Make the idle-side hanger for a tilting camera cradle under a model aeroplane, 300 a year. With the tilt axis as datum and forward as negative x, a level plate above, 16.8 to 19.2 mm up, ends in a tab 7.5 mm wide and 2.4 thick, centred at x = −2.3; this joint is never undone. On the axis the cradle carries a brass journal of 3.1 mm diameter, 3.4 mm long between a flange and a 4 mm screw head, and it turns here from 5° up to 90° down. The worst load is 1.0 N of weight in a 3 g pull together with 1.2 N of drag. Dust and grass reach the joint, and it gets no grease.

The load is small. Even if this cheek took all of it, √(1.0² + 1.2²) = 1.6 N on 3.1 × 2.4 mm is 0.2 MPa, so plain ABS can run on the brass without a second bush. The hole is 3.2 mm, and the 2.4 mm sheet leaves 1 mm of total float along the journal, so the hinge cannot bind.

Laser cutting gives the whole shape from sheet. The plate above enters a slot of 7.7 × 2.6 mm and is cemented there, which suits a joint that stays closed. The cheek rises 1.9 mm past the top of that plate, which leaves 1.8 mm of material over the slot.

It is 16 mm wide at the slot, where drag bends it most. From there straight flanks run tangent to a 3.7 mm radius round the hinge, leaving 2.1 mm of wall round the hole.

CAD program (build123d, mm):

```python
"""Near yoke cheek."""

from math import acos, atan2, cos, hypot, sin
from build123d import *

SHEET = 2.4  # 3/32 inch haircell ABS
PLAY = 0.2  # of a tab in its slot
PAN_X = 54.5
TILT_X, TILT_Z = 56.8, -35.4
HORN_FACE = 15.4  # from the underside of the deck overhead down to the level plate's top
PIVOT_HOLE = 3.2
DECK_Z = 0.4  # middle of the sheet
TIP = 3.7  # radius round the tilt axis
YOKE_LENGTH = 16
YOKE_TAB = 7.5
CHEEK_RISE = 1.9
YOKE_TOP = DECK_Z - SHEET / 2 - HORN_FACE


def rounded(corners):
    """A polygon through (x, y, radius) corners."""
    with BuildSketch() as shape:
        points = [c[:2] for c in corners]
        turning = sum(a[0] * b[1] - a[1] * b[0] for a, b in zip(points, points[1:] + points[:1]))
        Polygon(*(points if turning > 0 else points[::-1]), align=None)
        for x, y, radius in corners:
            if radius:
                fillet(shape.vertices().sort_by_distance((x, y, 0))[0], radius)
    return shape.sketch


def tangent(x, y, radius, side):
    """The corner where a line from (x, y) touches a circle about the origin."""
    angle = atan2(y, x) + side * acos(radius / hypot(x, y))
    return radius * cos(angle), radius * sin(angle), 0


def slot(width, plies=1):
    """The slot for a tab of that width, along x."""
    with BuildSketch() as shape:
        Rectangle(width + PLAY, plies * SHEET + PLAY)
    return shape.sketch


def yoke_cheek(length, tip, joint):
    """A cheek about the tilt axis, tapering from its joint with the yoke plate to its tip."""
    middle, plate_top = PAN_X - TILT_X, YOKE_TOP - TILT_Z
    front, rear = middle - length / 2, middle + length / 2
    top, knee = plate_top + CHEEK_RISE, plate_top - SHEET
    with BuildSketch() as shape:
        add(rounded([(rear, top, 0.3), (front, top, 0.3), (front, knee, 3), tangent(front, knee, tip, 1),
                     tangent(rear, knee, tip, -1), (rear, knee, 3)]))
        Circle(tip)
        with Locations((middle, plate_top - SHEET / 2)):
            add(joint, mode=Mode.SUBTRACT)
    return shape.sketch


with BuildPart() as part:
    extrude(yoke_cheek(YOKE_LENGTH, TIP, slot(YOKE_TAB)), amount=SHEET)
    Hole(PIVOT_HOLE / 2)

result = part.part
```
